The fixed foot of a heavy robot arm, between pedestal and turning column. Datum: column axis at the underside; 1,500 a year.

- Pedestal: eight M24 on an 800 mm circle, 9 degrees either side of each diagonal; two 16 mm dowels, 345 left and right.
- Reducer flange: face 175 up, spigot 350, sixteen M16 on 264, screwed from below. The column turns above 265, radius 222. The reducer's case turns with it: 356 across inside the foot's rim, 440 across above it, with screw heads down to 237. The column's fin, which pushes the end stop, sweeps out to radius 327 above 298.
- A 100 mm cable tube stands on the axis.
- Connector plate, 330 by 278, upright, 392 behind; cables run from it to the tube.
- End stop: a slide 110 by 90 by 24, 302 behind, underside 242.5 up, moves 80.5 each way under a 15 mm keeper. Its heel reaches 66 lower; 63 mm buffers strike 36 below the slide.
- Four lifting brackets, each on two M16.
- An M8 zero gauge, 248 ahead, 277 up.
- Loads: 21 kN m tipping, 7.8 kN m turning, rare 150 kN stop blows.

Flange, cable room, stop slot and bolting foot sit at different heights, and all must be stiff. A weldment would need many plates and seams. At 1,500 a year I cast it in ductile iron, upright over one core.

The core leaves the underside and back open, which is where the reducer's screws and the cables are reached. Walls are 22 mm, but 14 behind and under the stop's well, 13 in the rim round the reducer and 6 at the ends of the stop's slot. The deck under the reducer is 33, spot-faced to 30 under the screws. The tipping moment puts only 4 × 21 / (8 × 0.8) = 13 kN on the worst M24, so the foot stays 30 thick, with ribs to the front bolts.

The stop's slot is milled in the roof of the connector box. Below it, a cast well 74 deep takes the heel, and its ends catch the buffers. A 150 kN blow over a 63 mm buffer presses on the iron at 48 MPa.

Sole, reducer seat, slot and rear face carry machining stock and are cut from below, above and behind.

The part in FreeCAD (millimetres):

```python
"""Base."""

import math
import FreeCAD as App
import Part
from FreeCAD import Vector

O, X, Y, Z = Vector(0, 0, 0), Vector(1, 0, 0), Vector(0, 1, 0), Vector(0, 0, 1)  # y ahead, x to the robot's right
PITCH = {3: 0.5, 4: 0.7, 5: 0.8, 6: 1, 8: 1.25, 10: 1.5, 12: 1.75, 16: 2, 24: 3}  # ISO 261
CLEAR = {3: 3.4, 4: 4.5, 5: 5.5, 6: 6.6, 8: 9, 10: 11, 12: 13.5, 16: 17.5, 24: 26}  # ISO 273
STOCK, DRAFT = 4, 1.5  # machining stock and draft of the castings
SLOPE = math.tan(math.radians(DRAFT))


class Holes:  # mouths, way in; drill, flat, bore, ream or tap
    def __init__(self, points, way, d, depth, kind="drill", pitch=0):
        self.points, self.way, self.d, self.depth = points, way, d, depth
        self.kind, self.pitch = kind, pitch


class Seat:  # a round floor, the way it looks, the room above it
    def __init__(self, at, way, d, height, fit=False):
        self.at, self.way, self.d, self.height, self.fit = at, way, d, height, fit


class Pad:  # the same, oblong
    def __init__(self, at, way, length, width, height, radius=10):
        self.at, self.way, self.length, self.width = at, way, length, width
        self.height, self.radius = height, radius


def across(way):
    return Y if abs(way.x) > 0.9 else X


def ring(centre, way, pcd, count, start=0):
    u = across(way)
    v = Z if abs(way.z) < 0.9 else Y
    turns = [math.radians(start + 360 * k / count) for k in range(count)]
    return [centre + (u * math.cos(t) + v * math.sin(t)) * (pcd / 2) for t in turns]


def moved(points, by):
    return [p + by for p in points]


RANGE = {"A1": (-185, 185)}
OVERRUN = 2  # degrees from the end of a range to its buffer
REDUCER_1 = {"spigot": 356, "out_pcd": 264, "out_count": 16, "shaft": 124}


def hub_d(reducer):
    return reducer["spigot"] - 6


def output_ring(reducer, centre, way):
    return ring(centre, way, reducer["out_pcd"], reducer["out_count"], 180 / reducer["out_count"])


MAIN_BUFFER = {"d": 63, "height": 40}  # pressed squarely against a solid seat, and renewed after a collision
BUFFER_STROKE = 24
STUD = 8  # of gauges and clamps
GAUGE_REACH = 26
OIL_PLUG = 12
OIL_PITCH = 1.5
CLAMP_STUD = 14


def leaning(way, pull):
    """The way that a drafted face looks."""
    return (way + pull * SLOPE).normalize()


FOOT, FOOT_D, FOOT_T, BASE_WALL = 754, 880, 30, 22
BASE_SEAT, BASE_DECK, BASE_TOP, NECK_R = 175, 145, 232, 194
BOX_W, BOX_H, BOX_BACK, BOX_FRONT, BOX_RIM = 330, 282, -392, -235, 22
FOOT_BOLTS = [p for a in (36, 54) for p in ring(O, Z, 800, 4, a)]
FOOT_PINS = ring(O, Z, 690, 2)
FORK_X = 316
FORK_Y = 156
FORK_STEM = 112
FORK_HOLES = [(-30, 76), (30, 76)]
FORK_SEAT = FOOT_T - 2
LID_SCREWS = [Vector(x, BOX_BACK, z) for x in (-153, 0, 153) for z in (14, BOX_H / 2, BOX_H - 12) if x or z != BOX_H / 2]
KEEPER_W = 136
KEEPER_T = 15
TRAIL_L, TRAIL_W, TRAIL_H, TRAIL_PLAY = 110, 90, 24, 0.5  # the trailing stop of axis 1 slides under a keeper in the box's roof
SLOT_TOP = Vector(0, -302, BOX_H - KEEPER_T)
TRAIL_AT = SLOT_TOP - Z * (TRAIL_H + TRAIL_PLAY)
DOG_L = 46
DOG_W = 46
DOG_R = 5
FIN_T = 36
HEEL_L = 44
HEEL_H = 66
HEEL_BUFFER = 36
TRAIL_ANGLE = math.radians(RANGE["A1"][1] + OVERRUN - 180)
TRAIL_HALF = round((DOG_W / 2 - DOG_R - TRAIL_AT.y) * math.tan(TRAIL_ANGLE) + (FIN_T / 2 + DOG_R) / math.cos(TRAIL_ANGLE) + DOG_L / 2 - DOG_R, 1)
SLOT_L = 2 * (TRAIL_HALF + BUFFER_STROKE) + TRAIL_L
WELL_L, WELL_W = 2 * (TRAIL_HALF + MAIN_BUFFER["height"] + (HEEL_BUFFER + MAIN_BUFFER["d"] / 2 - 3) * SLOPE) + HEEL_L, 76  # at its mouth
WELL_DEEP, WELL_WALL = HEEL_H + 8, 14
KEEPER_SCREWS = [Vector(s * x, t * 56, 0) for s in (-1, 1) for x in (18, 54, 130) for t in (-1, 1)]  # closest where a blow lifts the stop's rear end
RING_R = 222  # of the column
GAUGE_1 = Vector(0, RING_R + GAUGE_REACH, 277)
BASE_CLAMP = Vector(-37, -90, BASE_DECK - 1)
BASE_EARTHS = [Vector(x, -368, 200) for x in (-50, 10)]
GUIDE_D = 100
GUIDE_COLLAR = 106
DRAIN_AT = Vector(0, -REDUCER_1["shaft"] / 2, BASE_DECK)  # reached through the connector box
BASE_CUTS = {
    "sole": Seat(O, -Z, FOOT_D + 20, STOCK),
    "well": Seat(Z * (BASE_SEAT + 5), Z, REDUCER_1["spigot"] + 6, BASE_TOP - BASE_SEAT),
    "pilot": Seat(Z * BASE_SEAT, Z, hub_d(REDUCER_1), 5, fit=True),
    "guide collar": Seat(Z * (BASE_SEAT - 6), Z, GUIDE_COLLAR + 1, 6),
    "guide": Holes([Z * (BASE_SEAT - 6)], -Z, GUIDE_D, BASE_SEAT - BASE_DECK - 2, "bore"),
    "drain seat": Holes([DRAIN_AT - Z * 3], Z, 20, 3, "flat"),
    "drain": Holes([DRAIN_AT], Z, OIL_PLUG, BASE_SEAT - BASE_DECK + 1, "tap", OIL_PITCH),
    "carrier seats": Holes(output_ring(REDUCER_1, Z * (BASE_DECK - 3), Z), Z, 28, 3, "flat"),
    "carrier": Holes(output_ring(REDUCER_1, Z * BASE_SEAT, Z), -Z, CLEAR[16], BASE_SEAT - BASE_DECK + 1),
    "bolt seats": Holes(moved(FOOT_BOLTS, Z * FOOT_T), -Z, 48, 2, "flat"),
    "bolts": Holes(FOOT_BOLTS, Z, CLEAR[24], FOOT_T + 1, "flat"),
    "pins": Holes(FOOT_PINS, Z, 16, FOOT_T + 1, "ream"),
    **{f"fork pad {s}": Pad(Vector(s * (FORK_X + 4), 0, FORK_SEAT), Z, FORK_STEM + 16, 2 * FORK_Y, 8) for s in (-1, 1)},
    "forks": Holes([Vector(s * FORK_X + x, t * (FORK_Y - y), 0) for s in (-1, 1) for t in (-1, 1) for x, y in FORK_HOLES], Z, 16, FOOT_T + 5, "tap"),
    "keeper face": Pad(SLOT_TOP + Y * 10, Z, BOX_W + 30, KEEPER_W + 22, KEEPER_T),
    "slot": Pad(TRAIL_AT, Z, SLOT_L, TRAIL_W + TRAIL_PLAY, TRAIL_H + TRAIL_PLAY),
    "keeper": Holes(moved(KEEPER_SCREWS, SLOT_TOP), -Z, 12, 28, "tap"),
    "clamp seat": Holes([BASE_CLAMP - Z * 2], Z, 22, 2, "flat"),
    "clamp": Holes([BASE_CLAMP], Z, STUD, CLAMP_STUD + 2, "tap"),
    "lid face": Pad(Vector(0, BOX_BACK, BOX_H / 2), -Y, BOX_W + 40, BOX_H + 30, STOCK),
    "lid": Holes(LID_SCREWS, Y, 6, 14, "tap"),
    "earth faces": Holes(moved(BASE_EARTHS, Y * -3), Y, 28, 3, "flat"),
    "earths": Holes(BASE_EARTHS, Y, 8, 17, "tap"),
}
BASE_JIG = {
    "gauge": Holes([GAUGE_1], -leaning(Y, Z), STUD, GAUGE_REACH, "tap"),
    "well drain": Holes([TRAIL_AT + Vector(-BOX_W / 2 - 3, 0, 5 - WELL_DEEP)], X, 8, 28),
}


def plane(at, way, x_dir=None):
    u = x_dir or across(way)
    return App.Placement(at, App.Rotation(u, way.cross(u), way, "ZXY"))


def outline(on, points):
    """A closed wire through (u, v) or (u, v, corner radius)."""
    corners = []
    for k, point in enumerate(points):
        before, here, after = (Vector(*points[(k + i) % len(points)][:2]) for i in (-1, 0, 1))
        if len(point) == 2:
            corners.append([on.multVec(here)])
            continue
        a, b = (before - here).normalize(), (after - here).normalize()
        half = math.acos(a.dot(b)) / 2
        reach = point[2] / math.tan(half)
        middle = here + (a + b).normalize() * (point[2] / math.sin(half) - point[2])
        corners.append([on.multVec(p) for p in (here + a * reach, middle, here + b * reach)])
    edges = []
    for corner, following in zip(corners, corners[1:] + corners[:1]):
        if len(corner) == 3:
            edges.append(Part.Arc(*corner).toShape())
        edges.append(Part.LineSegment(corner[-1], following[0]).toShape())
    return Part.Wire(edges)


def oblong(on, length, width, radius, u=0, v=0):
    return outline(on, [(u + a * length / 2, v + b * width / 2, radius) for a, b in ((-1, -1), (1, -1), (1, 1), (-1, 1))])


def prism(wire, way, depth):
    return Part.Face(wire).extrude(way * depth)


def loft(wires):
    return Part.makeLoft(wires, True, True)


def turned(profile, at=O, way=Z):
    """Revolves (radius, height) or (radius, height, corner radius) about the way."""
    u = -Y if abs(way.z) > 0.9 else across(way)  # upright seams lie at the back, inside the cable tunnel
    return Part.Face(outline(plane(at, u.cross(way), u), profile)).revolve(at, way, 360)


def block(at, length, width, radius, depth, slope=SLOPE):
    """A drafted oblong, length by width on its plane."""
    less = 2 * abs(depth) * slope
    return loft([oblong(plane(at, Z), length, width, radius), oblong(plane(at + Z * depth, Z), length - less, width - less, radius)])


def drafted(at, way, length, width, radius, height, v=0):
    """The outline that an oblong on this plane has so much further from the parting."""
    less = height * SLOPE
    return oblong(plane(at + way * height, way), length - 2 * less, width - 2 * less, radius - less, 0, v)


def hole_profile(holes):
    r, depth, point = holes.d / 2, holes.depth, math.tan(math.radians(20))
    if holes.kind == "tap":
        pitch = holes.pitch or PITCH[holes.d]
        core, end = r - pitch / 2, depth + 2 * pitch
        return [(0, 0), (r, 0), (r, depth), (core, depth), (core, end), (0, end + core * point)]
    if holes.kind == "bore":
        return [(0, 0), (r + 0.4, 0), (r, 0.4), (r, depth), (0, depth)]
    if holes.kind == "ream":
        return [(0, 0), (r, 0), (r, depth), (r - 0.1, depth), (r - 0.1, depth + 1), (0, depth + 1 + (r - 0.1) * point)]
    return [(0, 0), (r, 0), (r, depth), (0, depth + r * point * (holes.kind == "drill"))]


def machine(body, cuts):
    """Cuts faces, seats and holes, in the order listed."""
    for cut in cuts.values():
        if isinstance(cut, Pad):
            tools = [prism(oblong(plane(cut.at, cut.way), cut.length, cut.width, cut.radius), cut.way, cut.height + 0.5)]
        elif isinstance(cut, Seat):
            r, top = cut.d / 2, cut.height
            mouth = [(r, top - 0.4), (r + 0.4, top), (r + 0.4, top + 0.5)] if cut.fit else [(r, top + 0.5)]
            tools = [turned([(0, 0), (r, 0), *mouth, (0, top + 0.5)], cut.at, cut.way)]
        else:
            tools = [turned(hole_profile(cut), p, cut.way) for p in cut.points]
        body = body.cut(tools)
    return body


def base_outside():
    height = FOOT_T + STOCK
    base = block(Z * -STOCK, FOOT + 2, FOOT + 2, 20, height)
    base = base.common(Part.makeCone(FOOT_D / 2 + height * SLOPE, FOOT_D / 2, height, Z * -STOCK))
    base = base.makeFillet(4, [e for e in base.Edges if e.CenterOfMass.z > FOOT_T - 0.01])
    base = base.fuse(turned([(0, 10), (256, 10), (254, FOOT_T + 2), (240, FOOT_T + 14, 20), (NECK_R + 2, 176, 60), (NECK_R, BASE_TOP, 4), (0, BASE_TOP)]))
    base = base.fuse(block(Vector(0, (BOX_BACK + BOX_FRONT) / 2 - 10, -STOCK), BOX_W + 12, BOX_FRONT - BOX_BACK + 34, 10, BOX_H + STOCK, slope=0.02))  # connector box
    base = base.fuse(block(Vector(0, -180, 0), BOX_W, 200, 20, 200))  # cable tunnel
    for angle in (45, 135):  # ribs to the front bolts
        base = base.fuse(loft([oblong(App.Placement(Z * z, App.Rotation(Z, angle)), length, width, 6, 170 + length / 2)
                               for z, length, width in ((20, 190, 26), (170, 22, 18))]))
    base = base.fuse(loft([drafted(GAUGE_1, Z, 28, 22, 4, h, -11) for h in (20 - GAUGE_1.z, 12)]))  # post of gauge 1, and its rib
    base = base.fuse(block(Vector(0, RING_R - 12, 20), 26, 60, 4, 180))
    base = base.cut(block(Vector(0, TRAIL_AT.y + 20, BOX_H), BOX_W + 30, KEEPER_W + 42 - 2 * STOCK, 4, STOCK - KEEPER_T))  # the keeper's bed, the slot and the well
    base = base.cut(block(Vector(0, TRAIL_AT.y, BOX_H), SLOT_L - 2 * STOCK, TRAIL_W - 2 * STOCK, 8, TRAIL_AT.z + STOCK - BOX_H))
    return base.cut(loft([drafted(TRAIL_AT, -Z, WELL_L, WELL_W, 6, h) for h in (-2 * STOCK, WELL_DEEP)]))


def base_room():
    room = turned([(0, -60), (226, -60), (228, -STOCK), (240 - BASE_WALL, FOOT_T + 10, 30), (206 - BASE_WALL, BASE_DECK - 3, 12), (46, BASE_DECK - 3),
                   (46, BASE_SEAT + STOCK), (171, BASE_SEAT + STOCK), (176, BASE_SEAT + 12), (177, BASE_TOP), (175, BASE_TOP + 40), (0, BASE_TOP + 40)])
    back = plane(Vector(0, BOX_BACK - STOCK - 10, BOX_H / 2 + 1), Y)
    room = room.fuse(prism(oblong(back, BOX_W - 2 * BOX_RIM, BOX_H - 2 * BOX_RIM - 2, 14), Y, BOX_FRONT - BOX_BACK - 4))
    room = room.fuse(prism(oblong(plane(Vector(0, BOX_BACK, FOOT_T + 54), Y), 240, 96, 20), Y, 280))
    room = room.fuse(prism(oblong(plane(Vector(0, BOX_BACK, FOOT_T + 75), Y), 272, 146, 20), Y, 190))
    wall, low = -WELL_W / 2 - WELL_WALL, -WELL_DEEP - WELL_WALL
    side = plane(TRAIL_AT - X * (BOX_W / 2), X)
    room = room.cut(prism(outline(side, [(-KEEPER_W / 2 - 6, 30), (-KEEPER_W / 2 - 6, -WELL_WALL, 6), (wall, -WELL_WALL, 6), (wall, low, 10),
                                         (-wall + 2, low, 10), (-wall + 2, 30)]), X, BOX_W))  # round the slot and the well
    for at in BASE_EARTHS:
        room = room.cut(Part.makeCylinder(11, 20, at - Y * 3, Y))
    return room.fuse(loft([oblong(plane(Z * z, Z), w, t, 3, 0, BOX_BACK - STOCK - t / 2)
                           for z, w, t in ((-STOCK, BOX_W + 40, 70), (BOX_H + 14, BOX_W + 24, 60))]))


base = base_outside().cut(base_room())
base = machine(base, {**BASE_CUTS, **BASE_JIG})

result = base.removeSplitter()
Part.show(result)
```
